A laser scanner on the nose of a driverless vehicle needs a roof against knocks from above. Yearly need: 300.

Measure x forward from the nose wall's front face and z from that wall's top edge.

- The nose wall is 4 mm steel, part of a welded and coated body. A cut-out in the control panel leaves its top edge free over a width of 128 mm.
- Scanner case: x 0 to 80, y ±40, z −52 to +3, with 6 mm corner radii. Its window, below the case, looks through 180° and ends at z −92.
- The scanner is fitted and removed from the front.
- Stay below the deck, at z +34, and behind the bumper's face, at x 137.
- Someone may lean on the front edge with 200 N.

A roof on side cheeks would need more pieces and welds, so this one is a cantilever from the wall behind the scanner. One strip of 4 mm S235, laser-cut and bent once, makes both roof and foot. The foot has the wall's own thickness and stands on its top edge, so it can be butt-welded and dressed flush.

At 124 mm wide it leaves 2 mm each side in the panel's cut-out. The roof reaches x 82, just past the case, and its underside lies 16 mm above the case, which gives room to handle the scanner.

Leaning on the edge bends the root with 200 × 82 = 16.4 N m. Over a 124 × 4 section that is 50 MPa, well below S235's yield.

The front corners are rounded to 45 mm, so nobody catches a sharp corner. This leaves about 2 mm of the case's own corners uncovered, so the radius must come down to 35 mm, which covers them with 1 mm to spare.

The part in build123d (millimetres):

```python
"""Scanner hood, drawn in the vehicle's frame: the brief's x = 0 lies at NOSE and its z = 0 at NOSE_TOP."""

from build123d import *

WALL = 4  # thickness of the nose wall and of the hood
NOSE = 600
NOSE_TOP = 251
HOOD_X, HOOD_END, HOOD_TOP, HOOD_W = NOSE - WALL, 682, 274, 124


def folded(plane, line, thick, radius):
    """The section of a bent sheet: one face follows the line, the metal lies to its left."""
    ways = [(Vector(b) - Vector(a)).normalized() for a, b in zip(line, line[1:])]
    lefts = [Vector(-w.Y, w.X) for w in ways]
    mitres = [lefts[0], *[(a + b) / (1 + a.dot(b)) for a, b in zip(lefts, lefts[1:])], lefts[-1]]
    other = [Vector(p) + m * thick for p, m in zip(line, mitres)]
    with BuildSketch(plane) as shape:
        Polygon(*line, *[(p.X, p.Y) for p in other[::-1]], align=None)
        for k in range(1, len(line) - 1):
            left_turn = ways[k - 1].cross(ways[k]).Z > 0
            for corner, inner in ((other[k], left_turn), (Vector(line[k]), not left_turn)):
                fillet(shape.vertices().sort_by_distance(corner)[0], radius if inner else radius + thick)
    return shape.sketch


with BuildPart() as hood:
    extrude(folded(Plane.XZ, [(HOOD_END, HOOD_TOP), (HOOD_X, HOOD_TOP), (HOOD_X, NOSE_TOP)], WALL, WALL), HOOD_W / 2, both=True)
    fillet(hood.edges().filter_by(Axis.Z).group_by(Axis.X)[-1], 45)

result = hood.part
```
